- Joins a rover's axle to its wheel and to the belt pulley inboard of it.
- Datum: axle axis, at the axle's collar; z outboard.
- Axle: 15 mm across, ends at z = 34.5 with an M6 thread; a 5 mm key, 28 mm long, stands 2 mm proud. An 18 mm washer and a screw head need room beyond it.
- Pulley web and guide disc fill z = 0 to 5, with a 24.2 mm centre hole and four 5.5 mm holes on a 20 mm radius.
- The wheel's steel disc fills z = 51.5 to 54.5, with a 28.2 mm centre hole and four 6.6 mm holes on a 20 mm radius.
- Tool holes in the pulley and nuts on the wheel leave a free radius of 27 mm.
- Up to 22 N m enters from the axle. The wheel carries 121 N, and 73 N sideways at 127 mm radius. A belt pulls the pulley with 240 N at z = -17.5.
- Wheels are changed in the field. 1,200 a year.

Pulley and wheel must both run true to the axle, so one turned piece centres all three. A 24 mm pilot takes the pulley and a 28 mm pilot the wheel; bore, wheel face and wheel pilot are cut in one chucking.

At 22 N m the key presses with 22 / 0.0075 = 2,930 N on about 23 x 2 mm of hub, or 64 MPa. That suits 6061, which also keeps weight off the wheel. Hard anodising is not needed; an ordinary layer protects it, with the fits masked.

Two 52 mm flanges, each 10 mm thick, take four M5 threads for the pulley and four M6 for the wheel. Between them the body narrows to 32 mm, which saves weight and frees the ends of the pulley's screws. The bore seat is 35 mm long, 0.5 mm longer than the axle's end, so the washer clamps the adapter. A 21 mm pocket in the wheel's end takes the washer and screw.

The model, in build123d:

```python
"""Wheel adapter."""

import math
from build123d import *

TRACK = 352
LEAD = 0.5  # lead-in chamfer
RIM_T = 1.5
HUB_BOLT_R = 20
RIM_BORE = 28.2
WALL = 3
AXLE_D = 15
BEARING_W = 9
BEARING_SPAN = 35
COLLAR_L = 15
STUB_L = 34.5
KEY_W = 5
KEYWAY_TO = 9.8
CARRIER_X = 62
LIP_L = 2
BEARING_X = CARRIER_X + LIP_L
BEARING_STACK = BEARING_SPAN + BEARING_W
COLLAR_X = BEARING_X + BEARING_STACK
DISC_T = 2
ADAPTER_X = COLLAR_X + COLLAR_L
ADAPTER_D, ADAPTER_WAIST_D, ADAPTER_FLANGE_T, ADAPTER_POCKET_D = 52, 32, 10, 21
PULLEY_HOLE, PILOT_PLAY, RIM_PILOT_L = 24.2, 0.2, 4
ADAPTER_BACK, ADAPTER_FACE, ADAPTER_SEAT = WALL + DISC_T, TRACK / 2 - RIM_T - ADAPTER_X, STUB_L + 0.5
ADAPTER_L = ADAPTER_FACE + RIM_PILOT_L
UP = (Align.CENTER, Align.CENTER, Align.MIN)


def polar(r, angle):
    return r * math.cos(math.radians(angle)), r * math.sin(math.radians(angle))


def outline(corners):
    """A closed outline through (x, y) or (x, y, corner radius), facing +z."""
    points = [c[:2] for c in corners]
    if sum(a[0] * b[1] - a[1] * b[0] for a, b in zip(points, points[1:] + points[:1])) < 0:
        points.reverse()
    with BuildSketch() as sketch:
        Polygon(*points, align=None)
        for x, y, radius in (c for c in corners if len(c) == 3):
            fillet(sketch.vertices().sort_by_distance((x, y, 0))[0], radius)
    return sketch.sketch


def half_section(corners):
    """The section of a round piece through (r, z), ready to revolve about z."""
    return Plane.XZ * outline(corners)


HUB_SCREWS = [polar(HUB_BOLT_R, 90 * k) for k in range(4)]


def chamfered_bore(d, length):
    return half_section([(0, 0), (d / 2 + LEAD, 0), (d / 2, LEAD), (d / 2, length - LEAD), (d / 2 + LEAD, length), (0, length)])


PULLEY_PILOT_R, RIM_PILOT_R = (PULLEY_HOLE - PILOT_PLAY) / 2, (RIM_BORE - PILOT_PLAY) / 2
ADAPTER_INNER = [(PULLEY_PILOT_R - LEAD, 0), (PULLEY_PILOT_R, LEAD), (PULLEY_PILOT_R, ADAPTER_BACK), (ADAPTER_D / 2 - LEAD, ADAPTER_BACK), (ADAPTER_D / 2, ADAPTER_BACK + LEAD)]
ADAPTER_OUTER = [(RIM_PILOT_R - LEAD, ADAPTER_L), (RIM_PILOT_R, ADAPTER_L - LEAD), (RIM_PILOT_R, ADAPTER_FACE), (ADAPTER_D / 2 - LEAD, ADAPTER_FACE), (ADAPTER_D / 2, ADAPTER_FACE - LEAD)]
ADAPTER_WAIST = (ADAPTER_BACK + ADAPTER_FLANGE_T, ADAPTER_FACE - ADAPTER_FLANGE_T)

waist = [(ADAPTER_D / 2, ADAPTER_WAIST[0]), (ADAPTER_WAIST_D / 2, ADAPTER_WAIST[0]), (ADAPTER_WAIST_D / 2, ADAPTER_WAIST[1]), (ADAPTER_D / 2, ADAPTER_WAIST[1])]
pocket = [(ADAPTER_POCKET_D / 2, ADAPTER_L), (ADAPTER_POCKET_D / 2, ADAPTER_SEAT), (0, ADAPTER_SEAT), (0, 0)]
with BuildPart() as adapter:
    revolve(half_section(ADAPTER_INNER + waist + ADAPTER_OUTER[::-1] + pocket), Axis.Z)
    revolve(chamfered_bore(AXLE_D, ADAPTER_SEAT), Axis.Z, mode=Mode.SUBTRACT)
    Box(KEYWAY_TO, KEY_W, ADAPTER_SEAT, align=(Align.MIN, Align.CENTER, Align.MIN), mode=Mode.SUBTRACT)
    for z, thread in ((ADAPTER_BACK, 5), (ADAPTER_WAIST[1], 6)):
        with Locations([(x, y, z) for x, y in HUB_SCREWS]):
            Cylinder(thread / 2, ADAPTER_FLANGE_T, align=UP, mode=Mode.SUBTRACT)

result = adapter.part
```
